Between the narrow neck and the wide barrel of an optical sensor's sunshade there is a step in diameter, and this part bridges it. Heights are from the neck's top face, which is 200 mm outside and has a spigot 176 mm across and 4 mm high. The barrel is 352 mm outside and starts at 140 mm. With its baffle it weighs 2.6 kg, centred 270 mm up, and launch brings 9.4 g along the axis and 3 g across. No stray light may come back from the inside, and the outside stands in full sun. Four a year.

A round part that widens from 200 to 352 mm is natural work for spinning, and four a year justify no more than a former. The sheet is 3 mm aluminium 5052-H32, painted white outside against the Sun and black inside against stray light.

A flat floor with a 176.4 mm hole drops over the neck's spigot and is bonded to its face. From there the wall flares at 30 degrees to the axis. It ends in a straight band 353.2 mm inside, up to 178 mm, which takes 38 mm of the barrel with 0.6 mm all round for adhesive. The bends have inside radii of 4 and 6 mm; the upper one ends just below the barrel's edge.

A gap of 0.1 mm would be too tight for spinning: at this size a spun diameter strays by about 0.5 mm either way, and a band meant for 352.2 mm could come out 0.3 mm smaller than the barrel. At 353.2 mm the smallest band still leaves 0.35 mm all round. The gap is filled with epoxy paste, and shims centre the barrel.

The neck joint is the weak one. At 3 g across, barrel and cone tip it with about 25 N m. On a bonded ring 9.5 mm wide at 93 mm radius that is 25,000/(π × 93² × 9.5) = 0.1 MPa, little for an epoxy.

The part in FreeCAD (millimetres):

```python
"""Shade cone. z = 0 is the floor's upper face, 3 mm above the neck's top face."""

import math
import FreeCAD as App
import Part
from FreeCAD import Vector

SHADE_NECK = (200, 190)
SHADE_D = 352
SHADE_CONE_H = 135
SHADE_BAND = 40
SHADE_GAP = 0.6  # all round the barrel, for epoxy paste: a spun diameter strays by 0.5 either way
SHADE_CONE = [(88.2, 0), (SHADE_NECK[0] / 2, 0, 4), (SHADE_D / 2 + SHADE_GAP, SHADE_CONE_H, 6), (SHADE_D / 2 + SHADE_GAP, SHADE_CONE_H + SHADE_BAND)]
CONE_T = 3


def eased(points):
    """The edges through the points; a third number rounds that corner."""
    spots, edges, ends = [Vector(p[0], 0, p[1]) for p in points], [], []
    for k, (p, here) in enumerate(zip(points, spots)):
        if len(p) < 3 or not p[2]:
            ends.append((here, None, here))
            continue
        a, b = (spots[k - 1] - here).normalize(), (spots[(k + 1) % len(spots)] - here).normalize()
        half = a.getAngle(b) / 2
        run = p[2] / math.tan(half)
        ends.append((here + a * run, here + (a + b).normalize() * (p[2] / math.sin(half) - p[2]), here + b * run))
    for k, (start, middle, end) in enumerate(ends):
        if middle is not None:
            edges.append(Part.Arc(start, middle, end).toShape())
        following = ends[(k + 1) % len(ends)][0]
        if (following - end).Length > 1e-6:
            edges.append(Part.makeLine(end, following))
    return edges


def outline(points):
    return Part.Face(Part.Wire(eased(points)))


def strip(path, thick):
    """The section of a sheet that lies to the left of the path (to the right if thick is negative); a third number is a bend's inner radius."""
    spots, near, far = [Vector(p[0], p[1], 0) for p in path], [], []
    ways = [(b - a).normalize() for a, b in zip(spots, spots[1:])]
    for p, here, a, b in zip(path, spots, ways[:1] + ways, ways + ways[-1:]):
        other = here + Vector(-(a + b).y, (a + b).x, 0) * (thick / (1 + a.dot(b)))
        radii = (0, 0) if len(p) < 3 else (p[2] + abs(thick), p[2]) if a.cross(b).z * thick > 0 else (p[2], p[2] + abs(thick))
        near.append((here.x, here.y, radii[0]))
        far.append((other.x, other.y, radii[1]))
    return outline(near + far[::-1])


cone = strip(SHADE_CONE, -CONE_T).revolve(Vector(0, 0, 0), Vector(0, 0, 1), 360)

result = cone
Part.show(result)
```
